- A three-sided steel tower rises from a subframe's rail to a body bolt. This part closes its open side into a box.
- Datum, in the plane of the open side: u forward from the tower's station, v from the lid's underside toward the rail.
- Tower walls, 3.8 mm thick, outer faces at u = −37.6 and 29.6 (v = 0), −37.3 and 35.3 (v = 34), −41 and 46.6 (v = 57).
- The rail's face is at v = 64.8. The open side leans 9° from square to lid and rail, its foot inboard, and this part lies on the wall ends, outside that plane.
- Load: up to 8 kN sideways in cornering, between lid and rail.
- The frame is dip painted with the lid uppermost. Air must get out and paint must drain.
- Road salt in service.
- One on each side of the car: 400,000 a year.

Nothing here needs a bend, so it is a flat blank of S355MC, 3.8 mm like the walls it joins. The same blank turned over fits the other tower.

The outline follows the walls but stays about 0.6 to 1.8 mm inside their outer faces, which leaves a small step for the weld. It runs from v = 0.1 to 64 and is 86 mm wide near the rail. That clears both the lid and the rail: with the lean, the sheet's outer face meets the rail at v = 64.2, so a blank that ran to 64.5 would be 0.3 mm too long. An edge at 64 leaves 0.2 mm there for the weld to bridge.

The four corners do the venting and draining. At the lid both are cut by about 9 mm and left unwelded, so air escapes at the highest point of the dip. At the rail two smaller cuts let the paint out.

The price is a top edge only 46 mm long. I estimate nearly 280 MPa just below it in cornering, and up to 340 at the very edge, against a yield of 355. That has to be tested.

The part in FreeCAD (millimetres):

```python
"""Tower back.

x is the brief's u and y is its −v; z = 0 is the middle of the sheet, not the plane of the open side.
"""

import FreeCAD as App
import Part
from FreeCAD import Vector

STIFF = 3.8
FIT = 0.1
TOWER_REAR = -36
TOWER_FRONT = 28
TOWER_WAIST = [(TOWER_REAR, 22, 60), (TOWER_FRONT + 5, 30, 60)]  # below it both walls flare
TOWER_VENT = 9  # the back's corners under the lid are cut by this and left unwelded, so that the dip drives the air out
# The back leans, so its outer face meets the rail at 64.2
TOWER_BACK = [(TOWER_REAR + TOWER_VENT, FIT, 2), (TOWER_REAR, TOWER_VENT, 2), (TOWER_REAR, 43, 60), (-40, 57, 3), (-33, 64, 3), (42, 64, 3),
              (46, 57, 3), (TOWER_WAIST[1][0], 34, 60), (TOWER_FRONT + 1, TOWER_VENT, 2), (TOWER_FRONT - TOWER_VENT, FIT, 2)]


points = [Vector(x, -y, -STIFF / 2) for x, y, r in TOWER_BACK]
back = Part.Face(Part.makePolygon(points + points[:1])).extrude(Vector(0, 0, STIFF))
for x, y, r in TOWER_BACK:
    corner = Vector(x, -y, 0)
    edge = min(back.Edges, key=lambda e: e.CenterOfMass.distanceToPoint(corner))
    back = back.makeFillet(r, [edge])

result = back
Part.show(result)
```
